- Job: the free-running front wheel of a 0.6 kg classroom robot car, on tables and hard floors.
- Axle: a fixed, plain steel pin, 3.0 across, with its centre 7.6 mm above the floor. No grease, since dust would stick to it.
- Fork: its arms' inner faces are 21.2 mm apart at the closest and should keep the wheel centred.
- Room above: a fixed flange passes over the wheel 8.4 mm above the axle's centre.
- Load: about 2.6 N in driving, and 55 N when a child leans on the car.
- The caster must swivel easily, so the tread should scrub little as it turns on the spot.
- Quantity: 10,000 a year.

Running dry on steel points to acetal. Even on only the middle 5 mm of the bore, 55 N makes just 55 / (3 x 5) = 3.7 MPa.

The axle's height fixes the diameter at 15.2, which leaves 0.8 under the flange. The tread is 2.6 wide, because a full-width roller would scrub along its length whenever the caster swivels.

The hub is still 20.8 long. It fills the space between the arms with 0.2 at each end, so the narrow disc stays in the middle without washers. The bore is 3.24 at the centre and opens to 3.44 at the ends, since two mould pins meet there and each needs draft.

Between hub and rim the web is 1.5 thick. Four tapering ribs a side brace it against side loads in a turn, with less plastic than a solid cone and a shorter cooling time. The mould parts at the middle of the tread, so no slides are needed.

The part in CadQuery (millimetres):

```python
"""Caster wheel."""

import cadquery as cq

ROLLER_R = 7.6
FORK_IN = 10.6
AXLE_PIN = 3

ROLLER_HALF = FORK_IN - 0.2


def make_caster_wheel():
    """A narrow disc with a raised rim, on a long hub with four conical ribs a side."""
    bore, web, rim = AXLE_PIN / 2 + 0.12, 0.75, ROLLER_R - 1.2
    half = [(bore + 0.1, ROLLER_HALF), (2.7, ROLLER_HALF), (2.9, web), (rim - 0.1, web), (rim, 1.3), (ROLLER_R - 0.05, 1.3)]
    wheel = (
        cq.Workplane("XZ")
        .polyline([(bore, 0), *half, (ROLLER_R, 0), *[(r, -z) for r, z in reversed(half)]])
        .close()
        .revolve(360, (0, 0), (0, 1))
        .edges(cq.selectors.RadiusNthSelector(-2))
        .fillet(0.5)
    )

    rib = (
        cq.Workplane("XY", origin=(0, 0, web))
        .moveTo((2 + rim + 0.3) / 2, 0)
        .rect(rim + 0.3 - 2, 1.8)
        .workplane(offset=ROLLER_HALF - 0.6 - web)
        .moveTo((2 + 2.9) / 2, 0)
        .rect(2.9 - 2, 1.2)
        .loft(ruled=True)
    )
    for angle in (45, 135, 225, 315):
        for side in (rib.mirror("XY"), rib):
            wheel = wheel.union(side.rotate((0, 0, 0), (0, 0, 1), angle))
    return wheel


result = make_caster_wheel()
```
